- Job: close one end of a hollow crane rail, and hold the rod that stops a hand-pushed bridge.
- Datum: the rail's middle, level with its underside; x across, z up. The rail is 80 mm wide and 150 mm high.
- Three M10 bolts run along the rail at (0, 160) and (±26.5, 4). They pass through 20 mm square sleeves that end flush with the rail.
- The rod lies inside the rail at (0, 53), and is held from outside by one M8 screw. It is up to 30 mm thick and 1100 mm long, weighs 6 kg, and has no other support.
- When the bridge hits the stop, the rod pushes outward with up to 5 kN.
- Dry workshop.
- 240 a year.

The 5 kN pushes the cap away from the rail, so the three bolts hold it and the plate bends between them. The rod acts 49 mm above the lower bolts and 107 mm below the upper one: 5 kN × 49 × 107/156 = 168 N m.

At the rod's hole 71 mm of width is left. In 8 mm plate that gives 222 MPa, plus about 14 just below the hole, where the rod's own weight also pushes outward, and S355 yields at 355. A 6 mm plate would reach 395 MPa and stay bent.

Nothing needs a third dimension, so the cap is laser-cut, tumbled and powder-coated. The 11 mm and 9 mm holes are plain clearance holes and come straight from the laser. The outline is 80 mm wide like the rail, and narrows above z = 116 toward the single upper bolt. It runs 13 mm past the bolts' centres above and below, which covers the sleeves. Corners have 8 mm radii.

CAD program (OpenSCAD, mm):

```openscad
// End cap, drawn lying flat: x is across the rail, y is the brief's height z, and the face against the rail is on z = 0.

$fn = 96;
eps = 0.01;

RAIL_H = 150;
RAIL_W = 80;
RAIL_T = 4;  // wall
RAIL_BEND = 4;  // inner radius
RAIL_SLOT = 17;
RAIL_TREAD = 18;  // the wheels run at this height
RAIL_EAVES = 106;
SLEEVE_W = 20;
SLEEVE_BORE = 11;
SLEEVES = [
    [0, RAIL_H + SLEEVE_W / 2],
    for (side = [1, -1])
        [side * (RAIL_SLOT / 2 + RAIL_T + RAIL_BEND + SLEEVE_W / 2), RAIL_TREAD - RAIL_T - SLEEVE_W / 2]
];
CAP_T = 8;
CAP_EAR = 13;
CAP_FILLET = 8;
WHEEL_D = 70;
AXLE_Z = RAIL_TREAD + WHEEL_D / 2;
AXLE_BORE = 9;

CAP_LOW = SLEEVES[1][1] - CAP_EAR;
CAP_TOP = SLEEVES[0][1] + CAP_EAR;
CAP_SIDE = [[RAIL_W / 2, CAP_LOW], [RAIL_W / 2, RAIL_EAVES + 10], [CAP_EAR + 4, CAP_TOP]];

module outline() {
    offset(r = CAP_FILLET)
        offset(delta = -CAP_FILLET)
            polygon([
                each CAP_SIDE,
                for (i = [len(CAP_SIDE) - 1 : -1 : 0]) [-CAP_SIDE[i][0], CAP_SIDE[i][1]]
            ]);
}

module bores(points, d) {
    for (at = points)
        translate([at[0], at[1], -eps])
            cylinder(d = d, h = CAP_T + 2 * eps);
}

difference() {
    linear_extrude(height = CAP_T)
        outline();
    bores(SLEEVES, SLEEVE_BORE);
    bores([[0, AXLE_Z]], AXLE_BORE);
}
```
